The hand controller of a toy drone runs on three AAA cells in a bay that stands out from its back. We need the door for that bay.

Datum: x across from the controller's middle, y away from the user from a line 22.5 mm inside the case's far edge.
- The bay's rim measures 67 × 35.8 mm outside, from y -15.2 to 20.6, with 3 mm corners. The door should end flush with it.
- The near wall's inner face is at y -13.85.
- Two bosses for 1.7 mm tapping screws end level with the rim at x ±30.5, y 2.7.
- Contact partitions end at x ±25.9; keep clear of them.
- Put down on a table, the controller rests partly on the door's near edge, with about 1 N.
- The owner opens it for every change of cells, with a small screwdriver.
- 100,000 doors a year.

The load is small and the outline is given, so the door is a flat ABS plate, 1.4 mm thick and cut to the rim's outline. It rests on the rim all round, so the 1 N at its near edge goes straight into the bay's wall and hardly bends the plate.

Two 1.5 mm holes take the screws. They pull the plate against the bosses, which end level with the rim, so tightening doesn't bow it. Plain 1.9 mm holes wouldn't keep the screws: at every change of cells both would fall free, and in a toy such small parts can be lost or swallowed. So the screws are captive ones, 9.5 mm long, with a 1.2 mm neck for 5.5 mm under the head. At assembly each is driven through its hole, which is 0.2 mm narrower than the thread, and from then on hangs in the door by its neck. The designer of the controller's bottom is asked to bore the bosses' mouths to 1.9 mm, 4.2 mm deep, and to keep the pilots' floors 8.6 mm below the rim, as the screws reach 8.1 mm. The thread then leaves its pilot after 3.9 mm, before it meets the plate at 4.1 mm, so unscrewing doesn't wind it back through the hole.

To help the owner place it, two ribs stand 1.6 mm above the inner face just behind the near wall, with 0.35 mm of play. They sit at x ±27.4 to ±28.2, outside the contact partitions. With no undercuts, the door comes out of a simple two-plate injection mould. The ribs are 0.8 mm thick at the root and have 1° of draft a side. If they were as thick as the plate, 1.4 mm, the outer face would sink over them, and with straight sides they would drag in the mould.

The model, in OpenSCAD:

```openscad
// Battery door, drawn in its place: z = 0 is the controller's face, and the door's outer face lies at z = -54.

$fn = 96;

DRAFT = 1.0;
THICK = 1.5;
CAPTIVE = 1.5;  // keeps a screw's 1.7 thread in the door, and leaves its 1.2 neck free
BAY = [24.2, -13.7, 19.1];  // half length, near, far: three IEC LR03 cells
BAY_BOTTOM = -54;
DOOR_SCREW_X = 30.5;
CELL_Y0 = (BAY[1] + BAY[2]) / 2;
eps = 0.01;

module rect(x0, y0, x1, y1, r = 0) {
    offset(r = r) offset(delta = -r)
        translate([x0, y0]) square([x1 - x0, y1 - y0]);
}

// A rectangular block from height start to end; it narrows toward end by the draft.
module slab(x0, y0, x1, y1, start, end, draft = DRAFT) {
    size = [x1 - x0, y1 - y0];
    inset = (end - start) * tan(draft);
    translate([(x0 + x1) / 2, (y0 + y1) / 2, start])
        linear_extrude(height = end - start,
                       scale = [1 - 2 * inset / size[0], 1 - 2 * inset / size[1]])
            square(size, center = true);
}

module hole(at, d, start, end) {
    translate([at[0], at[1], start]) cylinder(d = d, h = end - start);
}

// Features of one side, and their mirror images.
module pair() {
    children();
    mirror([1, 0, 0]) children();
}

module bay_plan() {
    rect(-DOOR_SCREW_X - 3, BAY[1] - THICK, DOOR_SCREW_X + 3, BAY[2] + THICK, 3);
}

difference() {
    union() {
        translate([0, 0, BAY_BOTTOM]) linear_extrude(height = 1.4) bay_plan();
        // two ribs behind the near wall, thin enough not to mark the outer face
        pair() slab(DOOR_SCREW_X - 3.1, BAY[1] + 0.2, DOOR_SCREW_X - 2.3, BAY[1] + 6,
                    BAY_BOTTOM + 1.3, BAY_BOTTOM + 3);
    }
    pair() hole([DOOR_SCREW_X, CELL_Y0], CAPTIVE, BAY_BOTTOM - eps, BAY_BOTTOM + 2);
}
```
